Rain cover for one quarter of a robot's forearm. Datum: elbow axis; x towards the wrist; z = 0 is the back of the arm's spine plate. It covers y > 0, x < 83.

The spine has M3 threads at (−158, 14) and (−70, 14), open from behind. A reducer flange of 84 mm diameter stands out backward at the origin, to z −7. Two motors stand out forward: 57 mm square at x −118, sliding ±1 to tension its belt, and 42 mm square at x 84. Contents reach y 43 and z 58. The upper arm passes behind at z −16, and two screw heads on it stand out to z −14.35.

Neighbouring covers meet it at y = 0 and x = 83, where the outline is 42.2 mm from centre and z −13 to 63. Their edges overlap it outside by 3 mm, with 1.1 mm lips. No load; 24 yearly, no moulds.

A curved skin with bosses and stepped edges, 24 a year and no moulds: I print it from PA12 powder, smooth it and paint it. It carries no load, so the wall is 2.4 mm.

The outline is 51 mm from the centreline near the elbow and 49 mm round the butt end, which clears the contents and runs into the next cover. The back lies at z −13, 3 mm from the passing upper arm and 1.35 mm from its two screw heads, which it still clears. Edges are rounded to 24 mm.

Two 10 mm bosses reach from the back wall to the spine. Their screws are sunk 6 mm, so no head meets the upper arm.

Both seams carry an inner tongue, 1.1 mm thick and 3 mm long, under the neighbours' lips. The step and its 0.2 mm of play hold sealant and stop water running straight in.

Openings are cut for this quarter's share of both motors and of the reducer, the last at 86 mm diameter. The larger motor's is 61 mm long, so it can still slide. That leaves 1 to 2 mm round both motors, 3.3 mm at the smaller one's cut corner, and 1 to 3.7 mm round the reducer's flange, which ends 3.6 mm short of the back wall. Rain would run in there, so I close these gaps with the seams' non-setting sealant. An 8 mm bead is laid over the flange's edge before the cover goes on, then wiped level with the back wall, clear of the passing upper arm. A 6 mm bead is pressed in round the motors once their belts are tight and the cover is on. Whenever the cover has been off, both beads are laid afresh.

The part in OpenSCAD (millimetres):

```openscad
// Left elbow shell. Its z = 0 lies 87 mm in front of the spine's back, so the brief's z is this z + 87.

$fn = 96;
eps = 0.01;

WALL = 2.4;
EDGE_R = 24;
// the shells' seams are half laps, closed on a bead of non-setting sealant
LAP = 3;
LAP_PLAY = 0.2;
SEAM_GAP = 0.4;
FORE_Z = [-100, -24];
FORE_LINE = [[-130, 0, 49], [-10, 0, 51], [186, -183, -150]];  // x, y, radius; the last one is the hollow of the waist
FORE_SPLIT = 83;
FORE_BOSSES = [-158, -70];
BOSS_Y = 14;
BOSS_D = 10;
FORE_SUNK = 6;
FORE_SPINE_Z = -87;
NEMA23 = 57;  // face
NEMA17 = 42;
REDUCER_OD = 84;
SCREW_CLEAR = 3.4;
HEAD_CLEAR = 6.4;
ELBOW_MOTOR_X = -118.311;  // set by a 116-tooth belt on 44 and 30 teeth
PITCH_MOTOR_X = 83.5685;   // set by a 136-tooth belt on 30 and 20 teeth

// The straight flanks run from the elbow's circle towards the waist, past the split.
elbow = FORE_LINE[1];
waist = FORE_LINE[2];
reach = waist - elbow;
taper = asin(-reach[2] / norm([reach[0], reach[1]])) - atan2(-reach[1], reach[0]);
end_x = 120;
end_r = elbow[2] - (end_x - elbow[0]) * sin(taper);

// A disc between the faces with rounded rims, inset all round.
module rounded_disc(r, inset) {
    rotate_extrude()
        intersection() {
            hull()
                for (z = [FORE_Z[0] + EDGE_R, FORE_Z[1] - EDGE_R])
                    translate([r - EDGE_R, z])
                        circle(EDGE_R - inset);
            translate([0, FORE_Z[0] - 1])
                square([r + 1, FORE_Z[1] - FORE_Z[0] + 2]);
        }
}

module link_body(inset) {
    hull()
        for (c = [FORE_LINE[0], elbow, [end_x, 0, end_r]])
            translate([c[0], c[1], 0])
                rounded_disc(c[2], inset);
}

module at_bosses(z) {
    for (x = FORE_BOSSES)
        translate([x, BOSS_Y, z])
            children();
}

// The hollow skin of a link, with the bosses that screw to its spine's back.
module link_shell() {
    boss_h = FORE_SPINE_Z - FORE_Z[0];
    difference() {
        link_body(0);
        difference() {
            link_body(WALL);
            at_bosses(FORE_Z[0])
                cylinder(d = BOSS_D, h = boss_h);
        }
        at_bosses(FORE_Z[0] - eps)
            cylinder(d = SCREW_CLEAR, h = boss_h + 2 * eps);
        at_bosses(FORE_Z[0] - eps)
            cylinder(d = HEAD_CLEAR, h = FORE_SUNK + eps);
    }
}

// The opening that a motor stands out of. A 6 mm bead of sealant closes the gap round it.
module window(x, wide, high) {
    translate([x, 0, FORE_Z[1] - 30])
        linear_extrude(30 + eps)
            offset(r = 4)
                square([wide + 4 - 8, high + 2 - 8], center = true);
}

module forearm_shell() {
    difference() {
        link_shell();
        window(ELBOW_MOTOR_X, NEMA23, NEMA23);
        window(PITCH_MOTOR_X, NEMA17, NEMA17);
        // an 8 mm bead of sealant on the flange's edge closes this gap
        translate([0, 0, FORE_Z[0] - eps])
            cylinder(d = REDUCER_OD + 2, h = 14 + eps);
    }
}

// All that lies left of the split and on the +y side, moved out by some distance.
module quarter(out) {
    translate([-400, -out, -200])
        cube([400 + FORE_SPLIT + out, 400, 400]);
}

// The full wall stops short of the seams, and its inner half goes on as a tongue.
intersection() {
    forearm_shell();
    union() {
        quarter(-SEAM_GAP / 2);
        intersection() {
            link_body((WALL + LAP_PLAY) / 2);
            quarter(LAP);
        }
    }
}
```
